A robot's gripper closes two fingers, each on a pair of these links with a worm wheel between them. The wheel turns the pair, and the pair swings the finger. One robot has eight, so 800 a year.

The link turns about a fixed 5 mm pin, which is the datum. All holes lie on one line.

- At 8.5 mm, a 4 mm pin ties both links to the wheel and drives them. It must sit tight.
- At 72.1 mm, a 5 mm pin carries the finger. It must sit tight in the link, as the finger turns on it.
- Thickness: 4.2 mm is free between the wheel and the gripper's wall.
- When the gripper is shut, the finger's pin stands 8 mm from the middle, where the opposite link comes as close.
- Two more parts then lie close beside the link, in its plane. Toward the middle, a fixed block reaches to 11.4 mm from the line of the holes, 22 mm out. On the other side, the round end of the finger's second link reaches to 9.3 mm from that line, 53 mm out.
- Each finger presses with up to 105 N, square to the links, shared by the pair.
- Dry indoor use, with bare metal rubbing at the fixed pin.

The gap allows 4.2 mm, so I cut the link from 4 mm plate. All its shape is in the outline, which suits a laser, and the three holes are reamed afterwards because their fits matter. The fixed pin runs in 5.03 mm. The other two pins are pressed into holes 0.02 mm under size.

The drive pin has the short lever. A full grip loads it with 105 × 72.1 / 8.5 = 890 N, or 445 N on each link. On 4 by 4 mm that is 28 MPa, which 6061-T6 takes easily, so steel isn't needed.

Bending is greatest near that pin. The link is therefore 21 mm wide from the root to 30 mm out, which keeps the stress to about 11 MPa. From there it tapers to a 6.5 mm radius round the finger's pin. Shut, the two opposite links stay 3 mm apart. The fixed block and the finger's second link are nearer, at 0.9 mm each, so the outline can't grow there.

Black anodising gives the flat sides a harder skin where they rub. It comes before the reaming, as its layer would narrow the holes by about 0.01 mm.

That leaves the fixed pin's hole bare. A full grip presses it on the steel pin with 445 − 52 = 393 N, or 20 MPa on 5 by 4 mm. Dry aluminium galls on steel at that, so the pin must be greased when the gripper is put together.

The part in build123d (millimetres):

```python
"""Inner link."""

import math
from typing import NamedTuple
from build123d import *

FIT = 0.03  # play of the link on its fixed pin, added to the hole
PRESS = 0.02  # interference of a press fit, ground or reamed
PITCH = {2: 0.4, 2.5: 0.45, 3: 0.5, 4: 0.7, 5: 0.8, 6: 1, 8: 1.25, 12: 1.75}
CRANK = (52, 50)
LINK = 4
PIVOT = 5
DRIVE_PIN = 8.5
ADD = Mode.ADD
CUT = Mode.SUBTRACT
X, Y, Z = Vector(1, 0, 0), Vector(0, 1, 0), Vector(0, 0, 1)
WAYS = {"x": X, "y": Y, "z": Z}
SKETCH_ON = {"x": Plane.YZ, "y": Plane.XZ, "z": Plane.XY}


def outline(points):
    """A polygon. A third number rounds that corner, or chamfers it if negative."""
    if sum(a[0] * b[1] - a[1] * b[0] for a, b in zip(points, [*points[1:], points[0]])) < 0:
        points = points[::-1]
    with BuildSketch() as sketch:
        Polygon(*[p[:2] for p in points], align=None)
        for x, y, *edge in points:
            if edge and edge[0]:
                corner = sketch.vertices().sort_by_distance((x, y, 0))[0]
                fillet(corner, edge[0]) if edge[0] > 0 else chamfer(corner, -edge[0])
    return sketch.sketch


def belt(*circles):
    """The outline round circles (x, y, radius), taken anticlockwise; a radius of 0 is a corner, a negative one a hollow."""
    runs = []
    for (x0, y0, r0), (x1, y1, r1) in zip(circles, [*circles[1:], circles[0]]):
        turn = math.atan2(y1 - y0, x1 - x0) - math.acos((r0 - r1) / math.hypot(x1 - x0, y1 - y0))
        out = Vector(math.cos(turn), math.sin(turn))
        runs.append((Vector(x0, y0) + out * r0, Vector(x1, y1) + out * r1))
    with BuildSketch() as sketch:
        with BuildLine():
            for (start, end), (following, _) in zip(runs, [*runs[1:], runs[0]]):
                Line(start, end)
                if (following - end).length > 1e-6:
                    TangentArc(end, following, tangent=end - start)
        make_face()
    return sketch.sketch


def prism(sketch, axis, start, end, mode=ADD):
    """Extrudes a sketch along an axis. Its coordinates are (y, z), (x, z) or (x, y)."""
    return extrude(Pos(WAYS[axis] * start) * (SKETCH_ON[axis] * sketch), end - start, dir=WAYS[axis], mode=mode)


def turned(profile, at=Location(), mode=ADD):
    """Revolves corners (radius, height) about the z axis of a place."""
    return revolve(at * (Plane.XZ * outline(profile)), Axis.Z.located(at), mode=mode)


class Holes(NamedTuple):
    """Like holes, each going down the z axis of its place."""

    places: list
    d: float
    depth: float  # at the full diameter
    thread: float = 0  # tapped depth
    sink: float = 0  # countersink, across
    bore: tuple = ()  # counterbore: across, deep
    reamed: bool = False

    core = property(lambda h: round(h.d - PITCH[h.d], 1 if h.d > 3 else 2) if h.thread else h.d)


def reamed(places, d, depth):
    return Holes(places, d, depth, reamed=True)


def drill(patterns):
    for h in patterns:
        r, core = h.d / 2, h.core / 2
        mouth = [(h.sink / 2, 0), (r, r - h.sink / 2)] if h.sink else [(h.bore[0] / 2, 0), (h.bore[0] / 2, -h.bore[1]), (r, -h.bore[1])] if h.bore else [(r, 0)]
        thread = [(r, -h.thread), (core, -h.thread)] if h.thread else []
        tool = turned([(0, 0.2), (mouth[0][0], 0.2), *mouth[not h.sink:], *thread, (core, -h.depth), (0, -h.depth - 0.6 * core)], mode=Mode.PRIVATE)
        for places in [[place] for place in h.places] if h.sink else [h.places]:
            with Locations(*places):
                add(tool, mode=CUT)


CRANK_LENGTH = math.hypot(*CRANK)


def inner_link_holes():
    return [reamed([Pos(0, 0, LINK)], PIVOT + FIT, LINK + 1), reamed([Pos(DRIVE_PIN, 0, LINK)], 4 - PRESS, LINK + 1), reamed([Pos(CRANK_LENGTH, 0, LINK)], PIVOT - PRESS, LINK + 1)]


def inner_link_outline():
    return belt((0, 0, 10.5), (30, 0, 10.5), (CRANK_LENGTH, 0, 6.5), (30, 0, 10.5))


with BuildPart() as part:
    prism(inner_link_outline(), "z", 0, LINK)
    drill(inner_link_holes())

result = part.part
```
